The thin steel lid of an equipment cabinet spans a wide opening and needs stiffening from below. It has screws only in its front half.

- Datum: the opening's middle at the lid's underside, y forward.
- The lid rests on a ledge 3.04 mm thick, whose inner edges are at y = ±366 mm.
- The stiffener must also keep the lid's rear edge from lifting.
- With the front screws out, the lid is tipped up slightly at the front, slid forward by 14 mm and then raised; nothing may catch.
- Someone leans on the middle with 200 N.
- Cables pass 30 mm below the lid.
- Three per cabinet, 360 a year, indoors.

A flat bar on edge does both jobs, so the rib is one laser-cut profile in 4.76 mm S235 with no fold, welded under the lid. It is 25 mm deep, which keeps it out of the cables. Taking all 200 N on one rib over the 732 mm opening gives 36.6 N m and 74 MPa.

At the rear the rib drops and runs 12 mm under the ledge as a hook, with 0.8 mm of play below the 3.04 mm sheet. Its tip slopes away so that it finds its way in. Sliding the lid 14 mm forward frees the 12 mm hook with 2 mm to spare.

The front end stops at y = 350, so after the same slide it is still 2 mm short of the front ledge. Its lower corner is cut back at an angle.

The part in CadQuery (millimetres):

```python
"""Lid rib."""

import cadquery as cq

SKIN = 3.04
PLATE = 4.76
LEDGE_IN = 366
LID_RIB_H = 25
LID_HOOK = 12
HOOK_PLAY = 0.8
LID_SLIDE = 14

front, rear, hook = LEDGE_IN - LID_SLIDE - 2, 3 - LEDGE_IN, -LEDGE_IN - LID_HOOK
throat = -SKIN - HOOK_PLAY

result = (
    cq.Workplane("YZ")
    .polyline([
        (front, 0), (rear, 0), (rear, throat), (hook + 5, throat), (hook, throat - 2), (hook, -LID_RIB_H),
        (front - LID_RIB_H, -LID_RIB_H), (front, -8),
    ])
    .close()
    .extrude(PLATE / 2, both=True)
)
```
